This part mounts a small servo motor on its machine and carries the front bearing. Datum: the mounting face; depths run rearward.
- Machine side: pilot 60 j6, 2.5 mm high; M5 bolts through on a 90 mm circle and M5 threads on a 75 mm circle, all on the diagonals. Nothing else may stand proud.
- Bearing: outer ring 35 x 11 mm, front face at 9.5 mm, clamped from behind by a plate with three M3 screws at radius 23 mm (90°, 210°, 330°). A circlip 21.5 mm across turns in the millimetre ahead of it.
- Lip seal 24 x 5 mm, on a shaft track from 0 to 8.4 mm.
- Housing: front end at 10.5 mm, bore 66 mm; M4 threads on a 74 mm circle at 57° and every 90°; 3 mm dowel at -57°. Joint splash-proof.
- Loads: 270 N sideways, 11.5 mm ahead of the face; 90 N axially.
- Room 85 mm square; 1,500 a year.

Nearly every working surface is round and shares one axis, so I turn the flange from 75 mm square bar in aluminium 6061-T6. Turning the corners to a 100 mm circle still leaves 2.1 mm outside the 5.8 mm bolt holes.

From the front come the pilot, a 46 mm recess and the seal's bore; from behind, the bearing seat with a 2.5 mm wide shoulder and a 30 mm relief for the circlip. The hub ends at 20.35 mm, so the bearing stands 0.15 mm proud and the plate grips the ring, not the hub.

The 65.96 mm spigot has a groove for 1.5 mm O-ring cord, squeezed to 1.15 mm in the housing. The M4 heads sink 4.6 mm, below the mounting face, with 5.9 mm of metal under them.

Three curved pockets between the screw lugs take out weight. They leave 3.5 mm round the bearing and 2.85 mm under the O-ring groove.

The model, in FreeCAD:

```python
"""Front flange."""

import math
import FreeCAD as App
import Part
from FreeCAD import Vector

BODY = 75
FLANGE_T = 10.5
LEAD_IN = 0.5
EDGE_BREAK = 0.3
FLANGE_CORNER_D = 100
FLANGE_CHAMFER = 0.6
PILOT_D, PILOT_H = 60, 2.5
RECESS_D, RECESS_DEPTH = 46, 3
MOUNT_PCD, MOUNT_HOLE_D = 90, 5.8
THREAD_PCD, MOUNT_THREAD = 75, 5
MOUNT_ANGLE = 45
FLANGE_SCREW_PCD, FLANGE_SCREW_ANGLE = 74, 57
HEAD_BORE_D, FLANGE_HEAD_DEPTH = 7.5, 4.6
HOLE_CHAMFER = 0.4
PITCH = {2.5: 0.45, 3: 0.5, 4: 0.7, 5: 0.8}
CLEARANCE = {2.5: 2.9, 3: 3.4, 4: 4.5, 5: 5.5}
DRILL_POINT = 140
SPIGOT_PLAY = 0.04
DOWEL_D = 3
DOWEL_PLAY = 0.03
DOWEL_IN = 5
FRONT_OD = 35
FRONT_W = 11
FRONT_BEARING_X = -9.5
RING_PROUD = 0.15  # of the hub, so that the plate clamps even the narrowest ring (11 - 0.12)
CLAMP_SCREW_R = 23
CLAMP_SCREW_ANGLES = (90, 210, 330)
SEAL_OD, SEAL_W, SEAL_X = 24, 5, -2.5
SEAL_STOP_D, SEAL_STOP_T, BEARING_RELIEF_D = 22.8, 1, 30
FRONT_HUB_D, FRONT_HUB_X = 54, FRONT_BEARING_X - FRONT_W + RING_PROUD
FRONT_SPIGOT_L, FRONT_POCKET_R, FRONT_POCKET_W, FRONT_POCKET_ARC, FRONT_POCKET_X = 6, 25, 8, 84, -6
ORING_GROOVE_W = 2
ORING_GROOVE_DEPTH = 1.15
FRONT_BORE_D = 66
HOUSING_X = -FLANGE_T


def polar(r, angle):
    return r * math.cos(math.radians(angle)), r * math.sin(math.radians(angle))


def four_round(pcd, angle):
    return [polar(pcd / 2, angle + 90 * k) for k in range(4)]


MOUNT_HOLES = four_round(MOUNT_PCD, MOUNT_ANGLE)
MOUNT_THREADS = four_round(THREAD_PCD, MOUNT_ANGLE)
FLANGE_SCREWS = four_round(FLANGE_SCREW_PCD, FLANGE_SCREW_ANGLE)
FRONT_DOWEL = polar(FLANGE_SCREW_PCD / 2, -FLANGE_SCREW_ANGLE)
CLAMP_SCREWS = [polar(CLAMP_SCREW_R, angle) for angle in CLAMP_SCREW_ANGLES]
CLAMP_SCREW_HOLE = (3, 9, 11)


def chamfered(corners):
    """A chain of (r, z) corners; a third number chamfers that corner."""
    points = []
    for before, corner, after in zip([corners[-1], *corners], corners, [*corners[1:], corners[0]]):
        if len(corner) == 2:
            points.append(corner)
            continue
        for other in (before, after):
            share = corner[2] / math.dist(corner[:2], other[:2])
            points.append(tuple(c + (o - c) * share for c, o in zip(corner[:2], other)))
    return points


def revolved(corners):
    """The solid of a half section that is revolved about Z."""
    points = [Vector(r, 0, z) for r, z in chamfered(corners)]
    face = Part.Face(Part.makePolygon(points + points[:1]))
    return face.revolve(Vector(0, 0, 0), Vector(0, 0, 1), 360)


def point_length(d):
    return d / 2 / math.tan(math.radians(DRILL_POINT / 2))


def drilled_hole(d, depth):
    """The room of a blind hole, from z = 0 downward."""
    return revolved([(0, 0), (d / 2, 0), (d / 2, -depth), (0, -depth - point_length(d))])


def tapped_hole(thread, tap_depth, drill_depth):
    """The room of a blind tapped hole, from z = 0 downward."""
    core = thread - PITCH[thread]
    return revolved([(0, 0), (thread / 2, 0), (thread / 2, -tap_depth), (core / 2, -tap_depth), (core / 2, -drill_depth),
                     (0, -drill_depth - point_length(core))])


def countersunk_hole(d, chamfer, depth):
    """The room of a flat-bottomed hole with a 90 degree chamfer, from z = 0 downward."""
    return revolved([(0, 0), (d / 2 + chamfer, 0), (d / 2, -chamfer), (d / 2, -depth), (0, -depth)])


def from_behind(points, z):
    """Places for holes that enter a rear face."""
    return [App.Placement(Vector(x, y, z), App.Rotation(Vector(1, 0, 0), 180)) for x, y in points]


def arc_slot(r, width, start, arc, z):
    """The face of a round-ended slot along an arc about Z."""
    def point(radius, angle):
        return Vector(*polar(radius, angle), z)

    end, middle = start + arc, start + arc / 2
    inner, outer = r - width / 2, r + width / 2
    start_tip = point(r, start) + Vector(*polar(width / 2, start - 90), 0)
    end_tip = point(r, end) + Vector(*polar(width / 2, end + 90), 0)
    arcs = [Part.Arc(point(outer, start), point(outer, middle), point(outer, end)),
            Part.Arc(point(outer, end), end_tip, point(inner, end)),
            Part.Arc(point(inner, end), point(inner, middle), point(inner, start)),
            Part.Arc(point(inner, start), start_tip, point(outer, start))]
    return Part.Face(Part.Wire([a.toShape() for a in arcs]))


SPIGOT_R = (FRONT_BORE_D - SPIGOT_PLAY) / 2
ORING_X = HOUSING_X - FRONT_SPIGOT_L / 2
ORING_ROOT_R = FRONT_BORE_D / 2 - ORING_GROOVE_DEPTH
FLANGE_FRONT = [(SEAL_STOP_D / 2, SEAL_X - SEAL_W), (SEAL_OD / 2, SEAL_X - SEAL_W), (SEAL_OD / 2, PILOT_H - RECESS_DEPTH, LEAD_IN),
                (RECESS_D / 2, PILOT_H - RECESS_DEPTH), (RECESS_D / 2, PILOT_H, LEAD_IN), (PILOT_D / 2, PILOT_H, LEAD_IN), (PILOT_D / 2, 0),
                (FLANGE_CORNER_D / 2, 0), (FLANGE_CORNER_D / 2, HOUSING_X)]
FLANGE_REAR = [(SPIGOT_R, HOUSING_X), (SPIGOT_R, ORING_X + ORING_GROOVE_W / 2), (ORING_ROOT_R, ORING_X + ORING_GROOVE_W / 2),
               (ORING_ROOT_R, ORING_X - ORING_GROOVE_W / 2), (SPIGOT_R, ORING_X - ORING_GROOVE_W / 2),
               (SPIGOT_R, HOUSING_X - FRONT_SPIGOT_L, LEAD_IN), (FRONT_HUB_D / 2, HOUSING_X - FRONT_SPIGOT_L),
               (FRONT_HUB_D / 2, FRONT_HUB_X, EDGE_BREAK), (FRONT_OD / 2, FRONT_HUB_X, LEAD_IN),
               (FRONT_OD / 2, FRONT_BEARING_X), (BEARING_RELIEF_D / 2, FRONT_BEARING_X), (BEARING_RELIEF_D / 2, SEAL_X - SEAL_W - SEAL_STOP_T),
               (SEAL_STOP_D / 2, SEAL_X - SEAL_W - SEAL_STOP_T)]
FRONT_POCKET_STARTS = [angle + (360 / len(CLAMP_SCREWS) - FRONT_POCKET_ARC) / 2 for angle in CLAMP_SCREW_ANGLES]

flange = revolved(FLANGE_FRONT + FLANGE_REAR)
box_h = -2 * FRONT_HUB_X + 2
flange = flange.common(Part.makeBox(BODY, BODY, box_h, Vector(-BODY / 2, -BODY / 2, -box_h / 2)))
outline = [e for e in flange.Edges
           if abs(e.CenterOfMass.z) < 1e-4 and math.hypot(e.CenterOfMass.x, e.CenterOfMass.y) > PILOT_D / 2]
flange = flange.makeChamfer(FLANGE_CHAMFER, outline)

# pockets between the lugs for the clamp plate
cuts = [arc_slot(FRONT_POCKET_R, FRONT_POCKET_W, start, FRONT_POCKET_ARC, FRONT_POCKET_X).extrude(Vector(0, 0, FRONT_HUB_X))
        for start in FRONT_POCKET_STARTS]
for place in from_behind(CLAMP_SCREWS, FRONT_HUB_X):
    cuts.append(tapped_hole(*CLAMP_SCREW_HOLE).transformed(place.toMatrix()))
for x, y in MOUNT_HOLES:
    cuts.append(countersunk_hole(MOUNT_HOLE_D, HOLE_CHAMFER, FLANGE_T).translated(Vector(x, y, 0)))
for x, y in MOUNT_THREADS:
    cuts.append(countersunk_hole(MOUNT_THREAD, HOLE_CHAMFER / 2, FLANGE_T).translated(Vector(x, y, 0)))
for x, y in FLANGE_SCREWS:
    cuts.append(Part.makeCylinder(CLEARANCE[4] / 2, FLANGE_T, Vector(x, y, -FLANGE_T)))
    cuts.append(countersunk_hole(HEAD_BORE_D, HOLE_CHAMFER, FLANGE_HEAD_DEPTH).translated(Vector(x, y, 0)))
for place in from_behind([FRONT_DOWEL], HOUSING_X):
    cuts.append(drilled_hole(DOWEL_D + DOWEL_PLAY, DOWEL_IN).transformed(place.toMatrix()))

for room in cuts:
    flange = flange.cut(room)

result = flange.removeSplitter()
Part.show(result)
```
